The thin belly skin of a drone needs a tie to the cargo floor above it. Measure x from the centreline, y outward from the middle plane, and depth down from the floor rail's underside.

- Rail: 8 mm wide, centred on y = 120, with M3 threads at x = ±87.
- Skin: 1.5 mm, with 3.2 mm holes at x = ±48, y = 122. Its inner face there is about 30 mm deep and rises outward at some 13 degrees; use the shell's surface file.
- A panel frame at y = 124 to 126 reaches 2 mm deep.
- A sensor plate, 48 mm wide and 2 thick, lies under the rail at x = 0; its screw head reaches 3.6 mm deep.
- Two 3 mm leads cross at x = -29 and 8, with their tops 13.5 mm deep.

In a jolt the skin pulls down with about 15 N. Twenty a year.

The tie has to meet a flat rail above and a curved skin below, and leave room for a plate and two leads between. One end being freeform, I print it in PA12; at twenty a year a mould makes no sense.

It is a small bridge, 14 mm wide. Two legs, 16 mm across, stand on the skin at x = ±48, their feet cut to its surface with 0.05 mm to spare. Each has a 2.3 mm pilot hole for a tapping screw through the skin. Ears 4 mm thick reach out to the rail's threads at x = ±87.

A beam joins the legs from 5 to 10 mm below the rail. The 52 mm recess above it clears the sensor plate and its screw head by 1.4 mm, and the leads pass 3.5 mm below it. A step along the outer upper edge clears the frame by 0.3 mm.

CAD program (CadQuery, mm):

```python
"""Far sill. x and y are as in the brief; z points up, and the floor rail's underside is at z = 125."""

import math
import cadquery as cq

M3_CLEAR = 3.4
TAPPING_PILOT = 2.3
THIN = 2
PLATE = 2
WALL = 1.5  # of the formed shells
ARM_Z = 500
TUBE_H = 40
PLATE_LOW = ARM_Z - TUBE_H / 2 - PLATE
BAY_Y = 124
FLOOR_TOP = 135
SHELF_TOP = 326
RAIL = 8
RAIL_UPRIGHT_HOLES = (-160, -87, 0, 87, 160)
RAIL_Y = BAY_Y - RAIL / 2
RAIL_ZS = (FLOOR_TOP - THIN - RAIL / 2, SHELF_TOP - THIN - RAIL / 2, PLATE_LOW - RAIL / 2)
FRAME_LOW = 123
SENSOR_PLATE_W = 48
TUB_ROWS = [(512, -326, 419, 195, 141, 182), (465, -324, 412, 195, 140, 181), (410, -318, 400, 195, 138, 178), (345, -306, 378, 195, 138, 179),
            (290, -295, 355, 195, 143, 190), (240, -281, 329, 195, 155, 207), (190, -261, 297, 194, 161, 216), (148, -238, 260, 190, 157, 217),
            (118, -213, 228, 180, 143, 203), (100, -190, 203, 160, 108, 152), (82, -163, 177, 132, 54, 76), (63, -128, 145, 100, -6, -6)]  # z, nose, tail, shoulder x and y, crown y
SILL_W, SILL_EAR, SILL_LEG, SILL_SCREW_X = 14, 4, 16, RAIL_UPRIGHT_HOLES[3]
HINGE_SCREW_X = 48
HINGE_SCREW_YS = (-122, -166)
SIDES = (1, -1)


def curve(points):
    return cq.Edge.makeSpline([cq.Vector(p) for p in points], parameters=list(range(len(points))))


def skin(rows):
    """A smooth face, lofted through rows of points."""
    return cq.Solid.makeLoft([cq.Wire.assembleEdges([curve(row)]) for row in rows]).Faces()[0]


def parallel(face, lift, steps=(44, 36)):
    """The face moved along its normals by lift."""
    u0, u1, v0, v1 = face._uvBounds()

    def moved(u, v):
        normal, point = face.normalAt(u, v)
        return point + normal * lift

    return skin([[moved(u0 + (u1 - u0) * i / steps[0], v0 + (v1 - v0) * k / steps[1]) for i in range(steps[0] + 1)] for k in range(steps[1] + 1)])


def tub_row(z, nose, tail, xs, ys, crown):
    """One level of the near half, from the keel at the nose to the keel at the tail."""
    front = [(nose + (-xs - nose) * along, deep) for along, deep in ((0, 0), (0.2, 0.25), (0.58, 0.64))]
    rear = [(xs + (tail - xs) * along, deep) for along, deep in ((0.42, 0.62), (0.86, 0.25), (1, 0))]
    middle = [(xs * f, -(crown - (crown - ys) * abs(f) ** 2.3), z) for f in (-1, -0.68, -0.34, 0, 0.34, 0.68, 1)]
    ends = [[(x, 6 - (ys + 6) * deep, z) for x, deep in end] for end in (front, rear)]
    return ends[0] + middle + ends[1]


def outward(face):
    return -math.copysign(1, face.normalAt().y)


def tub_body(face):
    prism = cq.Solid.extrudeLinear(face, cq.Vector(0, 400, 0))
    return cq.Solid.makeSolid(prism.Shells()[0])


# The near half's outer face, and the space inside the wall with 0.05 to spare
columns = [curve(column) for column in zip(*[tub_row(*row) for row in TUB_ROWS])]
tub_face = skin([[column.positionAt(k / 30) for column in columns] for k in range(31)])
tub_outside = tub_body(tub_face)
tub_inside = tub_body(parallel(tub_face, (-WALL - 0.05) * outward(tub_face)))


def on_belly(x, y):
    """Where a vertical line first meets the belly, and the inward normal there."""
    line = cq.Edge.makeLine(cq.Vector(x, y, 0), cq.Vector(x, y, FRAME_LOW))
    z = min(v.Z for v in line.intersect(tub_outside).Vertices())
    point = cq.Vector(x, y, z)
    normal = tub_face.normalAt(point)
    return point, normal * math.copysign(1, normal.z)


def make_near_sill():
    """The far sill's mirror image, drawn at negative y. The far sill ties the belly to the floor's rail; the sensor plate passes over its middle, and the two leads under it."""
    top, end, inner, outer = RAIL_ZS[0] - RAIL / 2, SILL_SCREW_X + 6, HINGE_SCREW_X - SILL_LEG / 2, HINGE_SCREW_X + SILL_LEG / 2
    mid_y = HINGE_SCREW_YS[0]
    corners = [(inner, top - 10, 5), (inner, 80, 0), (outer, 80, 0), (outer, top - 24, 8), (SILL_SCREW_X - 7, top - SILL_EAR, 2), (end, top - SILL_EAR, 1), (end, top, 0),
               (SENSOR_PLATE_W / 2 + 2, top, 0), (SENSOR_PLATE_W / 2 + 2, top - 5, 1)]  # x, z, radius

    half = (
        cq.Workplane("XZ", origin=(0, mid_y, 0))
        .polyline([(0, top - 10)] + [(x, z) for x, z, r in corners] + [(0, top - 5)])
        .close()
        .extrude(SILL_W / 2, both=True)
    )
    for x, z, r in corners:
        if r:
            half = half.edges(cq.selectors.NearestToPointSelector((x, mid_y, z))).fillet(r)
    sill = half.union(half.mirror("YZ", (0, 0, 0))).intersect(cq.Workplane(obj=tub_inside))

    # a rebate for the frame's lower edge
    rebate = cq.Workplane(origin=(0, 0.3 - BAY_Y - SILL_W, FRAME_LOW - 0.3)).box(2 * end, SILL_W, RAIL, centered=(True, False, False))
    sill = sill.cut(rebate)

    screws = (
        cq.Workplane(origin=(0, -RAIL_Y, top + 1))
        .pushPoints([(s * SILL_SCREW_X, 0) for s in SIDES])
        .circle(M3_CLEAR / 2)
        .extrude(-SILL_EAR - 2)
    )
    sill = sill.cut(screws)

    for s in SIDES:
        point, way = on_belly(s * HINGE_SCREW_X, mid_y)
        sill = sill.cut(cq.Workplane(obj=cq.Solid.makeCylinder(TAPPING_PILOT / 2, 16, point, way)))
    return sill


result = make_near_sill().mirror("XZ", (0, 0, 0))
```
